Job: carry 63 A from the threaded shell of a fuse base to the load terminal, at no more than 4 A/mm² except round the shell. 300,000 are needed a year.

Datum: the well's axis and the rail seat.

- Shell: a brass sleeve, 19.7 mm outside, on the well's axis. Its 23 mm flange is to lie behind this part, whose front face there is 39.5 mm from the seat. A housing groove of 24.2 mm diameter surrounds it.
- Terminal: the M5 screw's axis crosses the seat plane 22.3 mm from the well's axis and leans 5 degrees outward toward the front. The screw's tip presses on this part 18.7 mm along that axis, with 3,100 N. A steel cage, 9.6 mm wide inside, presses the wire against the back.
- Way between the two: 11.3 to 17 mm from the well's axis.
- The cap tries to turn shell and strap with 1 Nm.

A strip of 9 x 2 mm gives 18 mm², so 63 A makes 3.5 A/mm². Copper is the plain choice for that in this space. At this volume a progressive die cuts, coins and bends it, piloting on the eye.

The eye is 24 mm outside with a 19.8 mm bore, which lets the shell in with 0.1 mm of play. Its ring is 2.1 mm wide, about one sheet thickness. Its two sides carry up to 63 / 8.4 = 7.5 A/mm², but only over a short way.

From the eye the strap turns back toward the rail and then outward, with inner radii of 1.6 mm, and ends in a tongue square to the leaning screw. At 9 mm the tongue leaves 0.3 mm to the cage on each side. Five grooves, 0.18 mm deep, are coined across its back to hold the wire. The long flat leg, guided by the housing, keeps the shell from turning. Strap and shell are nickel plated together after welding.

CAD program (build123d, mm):

```python
"""Output strap."""

from math import cos, radians, sin
from build123d import *

PITCH = 26.8
HALF = PITCH / 2
OUTPUT, INPUT = 1, -1  # the upper and the lower end
WALL = 1.3
PLAY = 0.1
NOSE_Y = 53.6
BORE_Y = 42.8
WELL_X = 10
FLOOR_Y = 19
FOOT_PROUD = 0.6  # only for the strap of the lower end, which isn't built here
E18_MAJOR = 18.7
SHELL_T, SHELL_H = 0.5, 3.2  # its wall, and how far it stands in front of the output strap
SHELL_D = E18_MAJOR + 2 * SHELL_T
LEAN = 5
AXIS_X = 22.3
RETAINER_T = 37.8
HEAD_H = 2.8
HEAD_T = RETAINER_T - 3 * PLAY - HEAD_H
SCREW_L = {OUTPUT: 16, INPUT: 15.5}
BAR_GAP = 2
PLATE_SHEET = 1.2
STRAP_W, STRAP_SHEET, STRAP_R = 9, 2, 1.6
GROOVE_L, GROOVE_DEPTH, GROOVE_PITCH, GROOVES = 6, 0.18, 1.2, 5  # serration that grips the wire
EYE_D, EYE_BORE, FOOT_W = 24, SHELL_D + PLAY, 12
KNEE_X, LEG_S, TONGUE_S = 14.35, -8.2, 4.4
TIP_T = {side: HEAD_T - SCREW_L[side] for side in SCREW_L}
TONGUE_T = {OUTPUT: TIP_T[OUTPUT] - STRAP_SHEET, INPUT: TIP_T[INPUT] - PLATE_SHEET - BAR_GAP - STRAP_SHEET}
SHELL_Y = BORE_Y - PLAY - SHELL_H  # the front of the eye
EYE_Y, FOOT_Y = SHELL_Y - STRAP_SHEET, FLOOR_Y + FOOT_PROUD - STRAP_SHEET


def leaning(side, s, t):
    """The point s outward of a terminal screw's axis and t along it."""
    a = radians(LEAN)
    return side * (AXIS_X + s * cos(a) + t * sin(a)), t * cos(a) - s * sin(a)


def terminal(side, s=0, t=0):
    return Pos(*leaning(side, s, t)) * Rot(0, 0, -side * LEAN)


def box(x0, x1, y0, y1, mode=Mode.ADD):
    with Locations(((x0 + x1) / 2, (y0 + y1) / 2)):
        Rectangle(abs(x1 - x0), abs(y1 - y0), mode=mode)


def strip(path, sheet, r):
    """The edge view of a strip that is bent along a centre line."""
    with BuildLine(mode=Mode.PRIVATE) as line:
        FilletPolyline(*path, radius=r + sheet / 2)
    trace(line.edges(), sheet)


def strap_path(side):
    middle = TONGUE_T[side] + STRAP_SHEET / 2
    tongue = [leaning(side, LEG_S, middle), leaning(side, TONGUE_S, middle)]
    if side == OUTPUT:
        y = EYE_Y + STRAP_SHEET / 2
        return [(-EYE_D / 2, y), (KNEE_X, y), *tongue]
    y = FOOT_Y + STRAP_SHEET / 2
    return [(FOOT_W / 2, y), (-WELL_X - WALL, y), *tongue]


def serration():
    """Grooves that are coined across a clamping face; they lie along Y, under Z = 0."""
    with BuildPart() as part:
        with BuildSketch(Plane.XZ), GridLocations(GROOVE_PITCH, 1, GROOVES, 1):
            Polygon((-2 * GROOVE_DEPTH, GROOVE_DEPTH), (0, -GROOVE_DEPTH), (2 * GROOVE_DEPTH, GROOVE_DEPTH), align=None)
        extrude(amount=GROOVE_L / 2, both=True)
    return part.part


def strap_plan(side):
    """A strap's outline: X along its centre line, from the axis of the well."""
    with BuildSketch() as plan:
        box(0, side * 60, -STRAP_W / 2, STRAP_W / 2)
        if side == OUTPUT:
            Circle(EYE_D / 2)
        else:
            RectangleRounded(FOOT_W, FOOT_W, 2)
        fillet([v for v in plan.vertices() if abs(abs(v.Y) - STRAP_W / 2) < 0.01 and abs(v.X) < EYE_D], 1)
        if side == OUTPUT:
            Circle(EYE_BORE / 2, mode=Mode.SUBTRACT)
    return plan.sketch


side = OUTPUT

with BuildPart() as part:
    with BuildSketch():
        strip(strap_path(side), STRAP_SHEET, STRAP_R)
    extrude(amount=HALF, both=True)
    extrude(Plane.XZ * strap_plan(side), -NOSE_Y, mode=Mode.INTERSECT)
    add(terminal(side, t=TONGUE_T[side]) * Rot(90, 0, 0) * serration(), mode=Mode.SUBTRACT)

result = part.part
```
